We need the body of a small tracked classroom robot, 3,000 a year. Datum: the ground under its middle, x to its left, y rearward, z up.

- Wheel axes: z 25.8, y ±41.25; wheel middles at x ±68.
- Gearmotors, front left and rear right, bolt against faces at x ±46: 7 mm boss, two M3 screws level, 17 apart.
- The other two wheels turn on M3 studs, clamped between 16 mm washers and adjustable 1.5 each way along y.
- On top, at z 47.5: controller (M3, 64 × 40, centred at y −2.5), battery holder (M3 at x ±25, y 46.5), head posts (M3, 26 × 18.5, centred at y −46.3) with a servo foot 12.2 × 22.5 dipping in between. The posts' screws go in from below.
- A removable floor meets it at z 11.5, with M3 screws at x ±25, y ±58.

Cables pass down under the controller. Tracks start at x ±56. A hand may press with 200 N anywhere on top.

Every neighbour wants a flat face, so I fold one 2.5 mm sheet of 5052-H32 into deck, four walls and two return flanges. It is laser-cut, bent to a 2.5 mm inside radius and anodised. The walls stop 5 mm short of each corner, which leaves the corners open and needs no welding.

The thickness comes from the hand. Over the middle of an axle it puts 100 N on each wheel, which with 1.5 mm sheet is 20.5 mm outside the wall: 2.1 N m. With the wide washers I estimate about 190 MPa at the studs, against a yield of 193. Over a side wall one wheel takes 170 N, which would make about 320 MPa, 1.7 times the yield, and 1.5 mm sheet would stay bent. In 2.5 mm sheet, with the wheel 19.5 mm outside the wall, it is 320 × (1.5 / 2.5)² × 19.5 / 20.5, or about 110 MPa, which holds.

The side walls have their extra thickness outside, so the gearmotors' faces are at x ±46, and the body is 97 mm wide. I ask four things of the neighbours' designers. The posts that carry the two adjustable wheels must be 1 mm shorter, to keep those wheels at x ±68. The motor screws must be just 1 mm longer, as their threads are only 4.5 mm deep, and the controller's studs at least 1 mm longer. The edging of the cable window must fit 2.5 mm sheet.

The stud holes are slots with 3 mm between centres. The 15 mm flanges take clinch nuts for the floor. Their holes are only 2.4 mm from the bend, which could pull them oval, so they are cut small and reamed to 4.2 mm after bending. The front flange would cover the head posts' front screws, so it has two notches 6.5 mm wide for screw and key. A 44 × 32 mm window passes the cables. The front wall is cut with a smiling face, and the rear wall has six 3 mm holes.

The part in CadQuery (millimetres):

```python
"""Shell."""

import math
import cadquery as cq

PITCH = 7.5
LINKS = 41
TEETH = 19
GROUSER_H = 3.0  # above the pin
STEP = 360 / TEETH
PITCH_R = PITCH / 2 / math.sin(math.radians(STEP / 2))
RUN = (LINKS - TEETH) // 2  # links in each straight
WHEELBASE = PITCH * RUN
TAKE_UP = 1.5  # each way in the idler's slot: it takes 3 of moulding error or wear out of the loop
AXLE_Z = PITCH_R + GROUSER_H
SHEET, BEND_R = 2.5, 2.5  # 1.5 sheet would stay bent at the studs under a hand over a side wall
BODY_W, BODY_L = 97, 135  # the width puts the gearmotors' faces 46 from the middle
FLOOR_Z, FLOOR_T, DECK_Z = 10, 1.5, 47.5
LIP = 15  # return flange under each end wall
DRIVER_WAY = 6.5  # notches in the front flange, under the head posts' screws
FLOOR_SCREW_X, FLOOR_SCREW_Y = 25, 58  # flush screws into clinch nuts
M3_CLEAR = 3.2
CLINCH_HOLE = 4.2  # in the flanges reamed after bending
SPARE_D = 3
DECK_SPARES = [(x, y) for x in (-30, 30) for y in (-49.5, -39.5)]
CABLE_WINDOW = (44, 32, 6)  # under the controller: length, width, corner
REAR_PITCH, REAR_ROWS = 8, (20.8, 37.8)
SIDE_Z = 26.8  # mounting holes for the wheeled version's motors
SIDE_SLOT = (-8.3, 8.5, 5.2)  # y, length, width
SIDE_HOLES = [(2.7, 8.8, 3.2), (2.7, -8.8, 3.2), (12, 0, 4), (23.7, 0, 12)]  # y, height over SIDE_Z, diameter
NOSE_Z, NOSE_D = 29.2, 7.8
SMILE_EYE = (9.1, 33.3, 4.6)  # x, z, diameter
BROW = (4, 38, 1.6, 1.5)  # half span, z of the ends, rise, width
SMILE = (12.6, 29.6, 9.5, 2)  # half span, z of the ends, sag, width
OUTER_R = BEND_R + SHEET
WALL_FOOT = FLOOR_Z + FLOOR_T
BOSS_D = 7
MOTOR_HOLES = 17
SERVO_Y = -46.3  # middle of the servo's foot and of the head posts
SERVO_L = 22.5
SERVO_W = 12.2
POST_X = 26
POST_Y = 18.5
BOARD_Y = -2.5
STACK_X, STACK_Y = 64, 40
BOX_W = 42
BOX_SCREWS = 50
BOX_Y = BODY_L / 2 - BOX_W / 2


def corners(across, along, y=0):
    return [(i * across / 2, y + j * along / 2) for i in (-1, 1) for j in (-1, 1)]


FLOOR_SCREWS = corners(2 * FLOOR_SCREW_X, 2 * FLOOR_SCREW_Y)
BATTERY_SCREWS = [(side * BOX_SCREWS / 2, BOX_Y) for side in (-1, 1)]


def deck_window(length, width, corner, y):
    return (
        cq.Workplane("XY", origin=(0, y, DECK_Z))
        .rect(length, width)
        .extrude(SHEET, both=True)
        .edges("|Z")
        .fillet(corner)
    )


def deck_openings():
    """In x and y."""
    return (
        cq.Workplane("XY", origin=(0, 0, DECK_Z))
        .pushPoints(corners(POST_X, POST_Y, SERVO_Y) + corners(STACK_X, STACK_Y, BOARD_Y))
        .circle(M3_CLEAR / 2)
        .pushPoints(BATTERY_SCREWS)
        .circle(CLINCH_HOLE / 2)
        .pushPoints(DECK_SPARES)
        .circle(SPARE_D / 2)
        .extrude(SHEET, both=True)
        .union(deck_window(*CABLE_WINDOW, BOARD_Y))
        # the servo's foot, with a notch for its lead
        .union(deck_window(SERVO_W + 1, SERVO_L + 1, 1, SERVO_Y))
        .union(deck_window(6, 6, 1, SERVO_Y - SERVO_L / 2))
    )


def arc_slot(x, half_span, z, rise, width):
    return (
        cq.Workplane("XZ", origin=(0, -BODY_L / 2, 0))
        .moveTo(x - half_span, z)
        .threePointArc((x, z + rise), (x + half_span, z))
        .offset2D(width / 2)
        .extrude(SHEET, both=True)
    )


def front_openings():
    """The smiling face, in x and z."""
    openings = (
        cq.Workplane("XZ", origin=(0, -BODY_L / 2, 0))
        .pushPoints([(0, NOSE_Z)])
        .circle(NOSE_D / 2)
        .pushPoints([(x, SMILE_EYE[1]) for x in (-SMILE_EYE[0], SMILE_EYE[0])])
        .circle(SMILE_EYE[2] / 2)
        .extrude(SHEET, both=True)
    )
    for x in (-SMILE_EYE[0], SMILE_EYE[0]):
        openings = openings.union(arc_slot(x, *BROW))
    return openings.union(arc_slot(0, SMILE[0], SMILE[1], -SMILE[2], SMILE[3]))


def rear_openings():
    """In x and z."""
    return (
        cq.Workplane("XZ", origin=(0, BODY_L / 2, 0))
        .pushPoints([(k * REAR_PITCH, z) for k in (-1, 0, 1) for z in REAR_ROWS])
        .circle(SPARE_D / 2)
        .extrude(SHEET, both=True)
    )


def side_openings(side):
    """In y and z. The left wall (side 1) has its motor in front, the right one behind."""
    motor_y = -side * WHEELBASE / 2
    openings = (
        cq.Workplane("YZ", origin=(side * BODY_W / 2, 0, 0))
        .pushPoints([(motor_y, AXLE_Z)])
        .circle(BOSS_D / 2 + 0.15)
        .pushPoints([(motor_y + i * MOTOR_HOLES / 2, AXLE_Z) for i in (-1, 1)])
        .circle(M3_CLEAR / 2)
        .pushPoints([(-motor_y, AXLE_Z)])
        .slot2D(2 * TAKE_UP + M3_CLEAR, M3_CLEAR)
        .pushPoints([(SIDE_SLOT[0], SIDE_Z)])
        .slot2D(*SIDE_SLOT[1:])
    )
    for y, z, d in SIDE_HOLES:
        openings = openings.pushPoints([(y, SIDE_Z + z)]).circle(d / 2)
    return openings.extrude(SHEET, both=True)


def flange_openings():
    """In x and y, for the front and the rear return flange."""
    driver_y = SERVO_Y - POST_Y / 2 + DRIVER_WAY / 2
    screws = (
        cq.Workplane("XY", origin=(0, 0, WALL_FOOT))
        .pushPoints(FLOOR_SCREWS)
        .circle(CLINCH_HOLE / 2)
        .extrude(SHEET)
    )
    notches = (
        cq.Workplane("XY", origin=(0, 0, WALL_FOOT))
        .pushPoints([(i * POST_X / 2, driver_y) for i in (-1, 1)])
        .slot2D(2 * DRIVER_WAY, DRIVER_WAY, 90)
        .extrude(SHEET)
    )
    return screws.union(notches)


def block(width, length, height, z):
    return cq.Workplane("XY", origin=(0, 0, z)).box(width, length, height, centered=(True, True, False))


height = DECK_Z - WALL_FOOT

# deck and side walls
deck = (
    block(BODY_W, BODY_L - 2 * OUTER_R, height, WALL_FOOT)
    .edges("|Y and >Z")
    .fillet(OUTER_R)
    .cut(block(BODY_W - 2 * SHEET, BODY_L, height - SHEET, WALL_FOOT).edges("|Y and >Z").fillet(BEND_R))
)

# end walls and their return flanges
ends = (
    block(BODY_W - 2 * OUTER_R, BODY_L, height, WALL_FOOT)
    .edges("|X")
    .fillet(OUTER_R)
    .cut(block(BODY_W, BODY_L - 2 * SHEET, height - 2 * SHEET, WALL_FOOT + SHEET).edges("|X").fillet(BEND_R))
    .cut(block(BODY_W, BODY_L - 2 * LIP, height / 2, WALL_FOOT))
)

result = (
    deck.union(ends)
    .cut(deck_openings())
    .cut(front_openings())
    .cut(rear_openings())
    .cut(side_openings(1))
    .cut(side_openings(-1))
    .cut(flange_openings())
)
```
